- Job: carries the fixed platen of an injection moulding machine on its welded bed and holds it square to the guide rails.
- Datum: centre of the platen's foot; x along the machine, y across.
- Above: a flat foot 670 mm long in x, with eight M24 tapped holes at x ±155, y ±200 and x ±155, y ±550.
- Below: two upright plates across the machine, each 60 mm thick, centred at x ±260. Their top edges run to y ±660. Their height can be matched to the seat.
- Load: about 5 t of platen, plus 200 kN along x from the travel cylinders, acting 790 mm above the foot.
- The bed distorts when it is welded; the foot must end up parallel to the rails.
- Indoors, some oil. 40 a year.

The seat must be flat after welding, so it is flame-cut from 65 mm S355 plate, welded on, and then milled and ground to 59.6 mm in line with the rails' seats. The 5.4 mm of stock takes up the bed's distortion and the plate's own, as rolled plate can be a few millimetres out of flat over this length. A 60 mm plate would leave only 0.4 mm, and low spots would stay under the foot.

It measures 670 x 1,400 mm, which covers the foot's length and overhangs the uprights by 40 mm at each end for the weld.

The eight 26 mm clearance holes lie between the uprights, whose inner faces are at x ±230, so the screws go in from below. At about 250 kN of preload each and a friction of 0.15, they hold 300 kN against the 200 kN thrust. The preload also exceeds the tilting moment: 8 x 250 kN x 0.335 m = 670 kNm against 200 x 0.79 = 158 kNm.

The corners are rounded to 20 mm.

CAD program (CadQuery, mm):

```python
"""Platen seat. The origin is the middle of its underside; the platen's foot rests on it at z = 59.6."""

import cadquery as cq

M24_HOLE = 26


def corners(a, b):
    return [(i * a, j * b) for i in (-1, 1) for j in (-1, 1)]


SEAT_T, SEAT_HOLES = 59.6, corners(155, 200) + corners(155, 550)
FIXED_T = 670

stock = 0

seat = (
    cq.Workplane("XY")
    .box(FIXED_T, 2 * 700, SEAT_T + stock, centered=(True, True, False))
    .edges("|Z")
    .fillet(20)
    .faces(">Z")
    .workplane(origin=(0, 0, 0))
    .pushPoints(SEAT_HOLES)
    .hole(M24_HOLE)
)

result = seat
```
